A bridge upright drags a cable chain and a bundle of glue hoses along at up to 500 mm/s, and needs a bracket for both. Datum: x out from the upright's outer face, y back from its centre line, z up from the chain's seat.

The upright is 70 mm wide, with M4 threads at y = ±18, z = -22. The chain's end is 36 wide, centred on x = 32, and starts at y = 65, with M4 screws at y = 73 and 85. At the rear end of travel the chain turns down from y = 102. The hose clip sits at y = 135, with the hoses at x = 80 and its M4 screw at x = 62. Allow 20 N down at the chain and 20 N at the clip.

At the front end of travel a console fills the space beyond x = 63 and forward of y = 31. Keep 25 mm from it, so that no finger is crushed. 150 a year.

The bracket is one piece of 4 mm S235, laser cut, bent once, tapped and powder coated. Four millimetres gives M4 nearly six turns, so chain and clip need no nuts.

The bent flange lies on the upright, and the top runs back as a flat arm. The arm starts at x = 10, beyond the bend, which ends at x = 8. It stays narrow beside the console and widens only behind it, which keeps about 35 mm of gap. Under the chain it ends at y = 91, before the chain turns down. From x = 54 outwards, 4 mm beside the chain, it goes on to the hose clip.

The weakest place is the 18 x 4 neck at y = 58. The two loads make 2.0 N m of bending and 1.5 N m of twist there, about 50 MPa together.

CAD program (build123d, mm):

```python
"""Y chain bracket. Narrow where it passes the console, from which it keeps 35 everywhere."""

from itertools import product as combinations
from build123d import *

LEFT = (-1, 0, 0)
UP = (0, 0, 1)
CUT = Mode.SUBTRACT


def grid(xs, ys, zs):
    """All points with these coordinates; a single number stands for itself."""
    return list(combinations(*[v if isinstance(v, (list, tuple)) else [v] for v in (xs, ys, zs)]))


def pair(half, middle=0):
    return (middle - half, middle + half)


CLEARANCE = {3: 3.4, 4: 4.5, 5: 5.5, 6: 6.6, 8: 9}
FRAME_Z1 = 755
TABLE_W = 830
TABLE_X = TABLE_W / 2
DECK_T = 8
DECK_Z = FRAME_Z1 + DECK_T
LOOM_TAB = 18
GUIDE = {15: (34, 61.4, 28, (26, 26), 4), 20: (44, 77.5, 30, (36, 32), 5)}  # HGH15CA, HGH20CA
Y_RAIL_Z = 730.5
BRIDGE_L, BRIDGE_Y = 820, 765
CROSS_Z = Y_RAIL_Z + GUIDE[20][2]
CROSS_T = 15
LEG_T = 30
SHOE_H = 48.5
LEG_Z = CROSS_Z + CROSS_T + SHOE_H
CHAIN_SCREWS = (8, 20)
Y_CHAIN_X, Y_CHAIN_START, Y_CHAIN_RUN, Y_CHAIN_R, Y_CHAIN_TAIL = 857, 285, 585, 60, 40
BRACKET_T = 4
HOSE_X = 905
HOSE_CLIPS_Y = (650, 900)


def seats(points, out, sink=0):
    """A place at each point, sunk into the work, with its z axis along out."""
    return [Plane(Vector(p) - Vector(out) * sink, z_dir=out).location for p in points]


def holes(points, out, d, depth):
    with Locations(*seats(points, out)):
        Cylinder(d / 2, depth, align=(Align.CENTER, Align.CENTER, Align.MAX), mode=CUT)


def prism(corners, plane, length, radius=0, mode=Mode.ADD):
    """A polygon on the plane, with rounded corners, extruded along its normal."""
    with BuildSketch(plane, mode=Mode.PRIVATE) as section:
        Polygon(*corners, align=None)
        if radius:
            fillet(section.vertices(), radius)
    extrude(section.sketch, length, dir=plane.z_dir, mode=mode)


def folded(corners, t, plane, span):
    """Sheet bent at a radius of one thickness. corners: its outer face, turning left; span: along the plane's normal."""
    outer = [Vector(c) for c in corners]
    normals = [(b - a).normalized().rotate(Axis.Z, 90) for a, b in zip(outer, outer[1:])]
    mitres = [normals[0], *[(a + b) / (1 + a.dot(b)) for a, b in zip(normals, normals[1:])], normals[-1]]
    inner, centres = [p + m * t for p, m in zip(outer, mitres)], [p + m * 2 * t for p, m in zip(outer, mitres)][1:-1]
    with BuildSketch(plane.offset(span[0]), mode=Mode.PRIVATE) as section:
        with BuildLine():
            for points, radius in ((outer, 2 * t), (inner, t)):
                start = points[0]
                for centre, before, after in zip(centres, normals, normals[1:]):
                    Line(start, centre - before * radius)
                    RadiusArc(centre - before * radius, start := centre - after * radius, -radius)
                Line(start, points[-1])
            Line(outer[0], inner[0])
            Line(outer[-1], inner[-1])
        make_face()
    extrude(section.sketch, span[1] - span[0], dir=plane.z_dir)


Y_BRACKET_Z = DECK_Z + 2 * Y_CHAIN_R
Y_BRACKET_SCREWS = grid(LEG_T / 2, pair(18), Y_BRACKET_Z - 22 - LEG_Z)


def y_bracket_holes(z):
    end = Y_CHAIN_START + Y_CHAIN_RUN - Y_CHAIN_TAIL - BRIDGE_Y
    return grid(Y_CHAIN_X - TABLE_X - BRIDGE_L / 2, [end + s for s in CHAIN_SCREWS], z)


x, y = HOSE_X - TABLE_X - BRIDGE_L / 2, HOSE_CLIPS_Y[1] - BRIDGE_Y
with BuildPart() as piece:
    folded([(28, 0), (0, 0), (0, -32)], BRACKET_T, Plane.XZ, (-58, 30))
    prism([(10, 58), (28, 58), (64, 67), (x + 14, 116), (x + 14, y + 12), (x - 26, y + 12), (x - 26, 91), (10, 91)], Plane.XY.offset(-BRACKET_T), BRACKET_T)
    holes([(0, y, z + LEG_Z - Y_BRACKET_Z) for _, y, z in Y_BRACKET_SCREWS], LEFT, CLEARANCE[4], BRACKET_T)
    holes(y_bracket_holes(0) + [(x - LOOM_TAB, y, 0)], UP, 4, BRACKET_T)

result = piece.part
```
